Two fingers pull this blade to work a bicycle's brake cable. Millimetres from the pivot's centre at rest: x along the bar toward the cable, y toward the bar, z up.
- Pivot: two bushes, bodies Ø8.05 x 3.5, Ø10 flanges 1.15 thick, 9.7 over all.
- Fork: cheeks 8.3 apart at x 20, widening 1.5° a side toward −x. At the pivot, flat seats 9.95 apart take the bushes' flanges.
- Cable link: sides 3.6 apart, on a Ø4 rivet at (9.8, −30.6); swings from 16° to 54° from x, and further to load the wire. Pull 1,000 N.
- Return spring: 0.8 wire, coil Ø12, above the middle plane; its tang points down at (3.2, −6).
- Rest stop: an M4 x 8 set screw, tip at (12.5, −10.5), axis 10° to x, turned by a key from the −x side.
- Far stop: the fork's inner wall at (6.1, 5.5), which the blade's horn meets after 52° of swing.
- Grip: Ø30, axis at y 28; at least 40° of swing before it.
- Squeeze: 450 N at about (−49, −45). It may bend in a fall, not snap.

Because it must bend before it snaps, I forge the blade in 6061 and bring it to T6; a casting would be more brittle. The forging parts through the middle plane, with 3° of draft and round edges. The root is 8 mm thick to pass between the cheeks, and the finger face is 11.5 mm.

The neck is about 8.4 by 10 mm. With the squeeze 36 mm away, 450 x 36/140 mm³ gives 116 MPa, about half of yield.

The rest is machined. The eye is reamed to 8 mm and faced to 7.4 mm wide, which sets the width over the bushes. A round recess takes the spring, and a 1.2 mm hole its tang. Recesses on both sides thin the arm to 3.4 mm for the link, with a 1 mm radius at the floor against a notch. The reach screw's thread stops after 9.5 mm; only the key passes the rest. The tip has a teardrop hollow in its back.

CAD program (FreeCAD, mm):

```python
"""Blade."""

from math import cos, radians, sin, tan

import FreeCAD as App
import Part
from FreeCAD import Vector

CABLE_ANGLE = 10
REACH_TIP = (12.5, -10.5)
REACH_D = 4
REACH_PITCH = 0.7
REACH_TAP_L = 9.5  # tapped from the back; only the key passes the rest of the hole
CABLE_WAY = Vector(cos(radians(CABLE_ANGLE)), sin(radians(CABLE_ANGLE)), 0)
REACH_PLANE = App.Placement(
    Vector(*REACH_TIP, 0),
    App.Rotation(Vector(0, 0, 1), Vector(0, 0, 1).cross(CABLE_WAY), CABLE_WAY * -1, "ZXY"))
FORGE_DRAFT, BLADE_Z, BLADE_EDGE_R, ROOT_X = 3, 4, 1, -12
ROOT = [(-16, -32.3, 0), (3.5, -35, 20),
        (20.4, -35, 4.4), (9, -23.6, 3), (12.2, -10.5, 3), (5, 4.3, 4), (-2.8, 9.8, 1.5), (-2.8, 5.5, 1),  # lug, back and stop horn
        (-8.7, 2, 6), (-1.3, -10, 7.5), (-1.3, -19, 7.5), (-16, -21.6, 0)]
GRIP = [(-6, -20, -6, -33.7, BLADE_Z, BLADE_EDGE_R, BLADE_EDGE_R),
        (ROOT_X, -20.9, ROOT_X, -32.85, BLADE_Z, BLADE_EDGE_R, BLADE_EDGE_R),
        (-18, -22, -17.5, -32, 4.2, 1, 1.5),
        (-24, -23, -22.5, -31.5, 5.1, 1, 2.5),
        (-29, -24.5, -26.5, -32, 5.75, 1, 3.5),
        (-33.5, -27, -30.5, -33.5, 5.75, 1, 3.5),
        (-38, -30, -35, -36, 5.75, 1, 3.5),
        (-42.5, -33.5, -40, -39, 5.75, 1, 3.5),
        (-47, -37, -45, -42, 5.75, 1, 3.25),
        (-51.5, -40.5, -49.5, -45, 5.75, 1, 3),
        (-56, -44, -54, -48, 5.75, 1, 2.75),
        (-60.5, -48, -58, -51, 5.75, 0.75, 2.5),
        (-64.5, -52, -60.5, -54, 5.75, 0.75, 3),
        (-67.5, -56, -61, -57.5, 5.75, 1, 4),
        (-69.5, -60.5, -61, -61, 6, 1.75, 5.25)]
TIP_END = (-66.5, -66)
HOLLOW_D, HOLLOW_FROM, HOLLOW_TO = 6, (-70, -60), (-65, -47.5)  # a teardrop in the back of the tip
RECESS_D, RECESS_Z, RECESS_R = 18, 1.5, 1
LUG_Z, LUG_CUT_W, LUG_CUT_L, LUG_CUT_ANGLE, LUG_CUT_R = 1.7, 11, 13, 70, 1
EYE_D, EYE_Z, EYE_BOSS_D, EYE_FACE_D = 8, 3.7, 10, 12
RIVET_AT, TANG_HOLE_D = (9.8, -30.6), 1.2
COIL_R = 6
COIL_ANGLE = 760
LEG_ANGLE, TANG_RUN, TANG_R = 5.8, 2, 1.2
RIVET_D = 4
RIVET_PLAY = 0.2


def outline(corners):
    """A closed wire from corners (x, y, radius); the first corner is sharp."""
    first = last = Vector(*corners[0][:2])
    edges = []
    for before, (x, y, r), after in zip(corners, corners[1:], corners[2:] + corners[:1]):
        corner = Vector(x, y)
        back = (Vector(*before[:2]) - corner).normalize()
        ahead = (Vector(*after[:2]) - corner).normalize()
        half = back.getAngle(ahead) / 2
        start, end = corner + back * (r / tan(half)), corner + ahead * (r / tan(half))
        edges.append(Part.LineSegment(last, start).toShape())
        if r:
            middle = corner + (back + ahead).normalize() * (r / sin(half) - r)
            edges.append(Part.Arc(start, middle, end).toShape())
        last = end
    edges.append(Part.LineSegment(last, first).toShape())
    return Part.Wire(edges)


def inset(corners, distance):
    """The corners of a counterclockwise outline, moved inward."""
    moved = []
    for before, (x, y, r), after in zip(corners[-1:] + corners[:-1], corners, corners[1:] + corners[:1]):
        corner = Vector(x, y)
        back = (Vector(*before[:2]) - corner).normalize()
        ahead = (Vector(*after[:2]) - corner).normalize()
        half = back.getAngle(ahead) / 2
        step = distance if ahead.cross(back).z > 0 else -distance
        corner = corner + (back + ahead).normalize() * (step / sin(half))
        moved.append((corner.x, corner.y, r - step if r else 0))
    return moved


def edges_at(shape, z):
    """The edges that lie at height z."""
    return [edge for edge in shape.Edges if all(abs(v.Z - z) < 1e-5 for v in edge.Vertexes)]


def both_sides(shape):
    """The shape and its mirror image below the parting."""
    return shape.fuse(shape.mirror(Vector(0, 0, 0), Vector(0, 0, 1)))


def grip_rows():
    """The grip's sections after the root, closed by a dome, with one more between each two on a smooth curve."""
    x0, y0, x1, y1, *sizes = GRIP[-1]
    pole = Vector(TIP_END[0], (y0 + y1) / 2)
    rows = list(GRIP)
    for angle in map(radians, (30, 55, 72, 84)):
        ends = [pole + (Vector(*end) - pole) * cos(angle) + (Vector(*TIP_END) - pole) * sin(angle) for end in ((x0, y0), (x1, y1))]
        rows.append((ends[0].x, ends[0].y, ends[1].x, ends[1].y, *(size * cos(angle) for size in sizes)))
    between = [[(9 * (b + c) - a - d) / 16 for a, b, c, d in zip(*rows[k:k + 4])] for k in range(len(rows) - 3)]
    return [row for pair in zip(between, rows[2:]) for row in pair] + rows[-1:]


def grip_section(x0, y0, x1, y1, half, inner_r, outer_r):
    """A section of the grip: flat toward the bar, round under the fingers, drafted from the parting."""
    across, up = Vector(x1 - x0, y1 - y0), Vector(0, 0, 1)
    width, lean = across.Length, half * tan(radians(FORGE_DRAFT))
    corners = [(0, 0, 0), (lean, -half, inner_r), (width - lean, -half, outer_r), (width, 0, 0), (width - lean, half, outer_r), (lean, half, inner_r)]
    section = outline(corners)
    section.Placement = App.Placement(Vector(x0, y0, 0), App.Rotation(across, up, across.cross(up), "ZXY"))
    return section


def blade_forging():
    """A flat root that flows into the finger grip."""
    top = outline(inset(ROOT, BLADE_Z * tan(radians(FORGE_DRAFT))))
    top.translate(Vector(0, 0, BLADE_Z))
    root = Part.makeLoft([outline(ROOT), top], True, True)
    rim = sorted(edges_at(root, BLADE_Z), key=lambda edge: edge.CenterOfMass.x)[1:]
    root = both_sides(root.makeFillet(BLADE_EDGE_R, rim))
    root = root.cut(Part.makeBox(10, 100, 100, Vector(ROOT_X - 10, -50, -50)))
    end = min(root.Faces, key=lambda face: face.CenterOfMass.x)
    sections = [end.OuterWire, *(grip_section(*row) for row in grip_rows())]
    return root.fuse(Part.makeLoft(sections, True, False, False, 8))


def tang_end():
    """Where the spring's tang enters the blade."""
    start, run = radians(LEG_ANGLE - COIL_ANGLE), TANG_RUN + TANG_R
    return (COIL_R * cos(start) + run * sin(start), COIL_R * sin(start) - run * cos(start))


TANG_END = tang_end()


def link_recesses():
    """Room for the link on both sides of the lug; the hand's load passes here, so floor and wall meet in a radius."""
    r = LUG_CUT_W / 2
    slot = Part.Wire([
        Part.LineSegment(Vector(0, -r, LUG_Z), Vector(LUG_CUT_L, -r, LUG_Z)).toShape(),
        Part.Arc(Vector(LUG_CUT_L, -r, LUG_Z), Vector(LUG_CUT_L + r, 0, LUG_Z), Vector(LUG_CUT_L, r, LUG_Z)).toShape(),
        Part.LineSegment(Vector(LUG_CUT_L, r, LUG_Z), Vector(0, r, LUG_Z)).toShape(),
        Part.Arc(Vector(0, r, LUG_Z), Vector(-r, 0, LUG_Z), Vector(0, -r, LUG_Z)).toShape(),
    ])
    room = Part.Face(slot).extrude(Vector(0, 0, BLADE_Z))
    rooms = both_sides(room.makeFillet(LUG_CUT_R, edges_at(room, LUG_Z)))
    rooms.Placement = App.Placement(Vector(*RIVET_AT, 0), App.Rotation(Vector(0, 0, 1), LUG_CUT_ANGLE))
    return rooms


recess = Part.makeCylinder(RECESS_D / 2, BLADE_Z, Vector(0, 0, RECESS_Z)).cut(
    Part.makeCylinder(EYE_BOSS_D / 2, BLADE_Z, Vector(0, 0, RECESS_Z)))
recess = recess.makeFillet(RECESS_R, edges_at(recess, RECESS_Z))
eye_faces = both_sides(Part.makeCylinder(EYE_FACE_D / 2, BLADE_Z, Vector(0, 0, EYE_Z)))
blade = blade_forging().cut(recess).cut(eye_faces).cut(link_recesses())

for (x, y), d in (((0, 0), EYE_D), (RIVET_AT, RIVET_D + RIVET_PLAY), (TANG_END, TANG_HOLE_D)):
    blade = blade.cut(Part.makeCylinder(d / 2, 4 * BLADE_Z, Vector(x, y, -2 * BLADE_Z)))

for d, length in ((REACH_D, REACH_TAP_L), (REACH_D - REACH_PITCH, 2 * REACH_TAP_L)):
    bore = Part.makeCylinder(d / 2, length)
    bore.Placement = REACH_PLANE
    blade = blade.cut(bore)

run = Vector(*HOLLOW_TO) - Vector(*HOLLOW_FROM)
hollow_r = HOLLOW_D / 2
bulge = hollow_r * sin(radians(45))
profile = Part.Wire([
    Part.Arc(Vector(-hollow_r, 0, 0), Vector(-bulge, bulge, 0), Vector(0, hollow_r, 0)).toShape(),
    Part.LineSegment(Vector(0, hollow_r, 0), Vector(run.Length, hollow_r, 0)).toShape(),
    Part.Arc(Vector(run.Length, hollow_r, 0), Vector(run.Length + bulge, bulge, 0), Vector(run.Length + hollow_r, 0, 0)).toShape(),
    Part.LineSegment(Vector(run.Length + hollow_r, 0, 0), Vector(-hollow_r, 0, 0)).toShape(),
])
hollow = Part.Face(profile).revolve(Vector(0, 0, 0), Vector(1, 0, 0), 360)
hollow.Placement = App.Placement(Vector(*HOLLOW_FROM, 0), App.Rotation(Vector(1, 0, 0), run))
blade = blade.cut(hollow)

result = blade.removeSplitter()
Part.show(result)
```
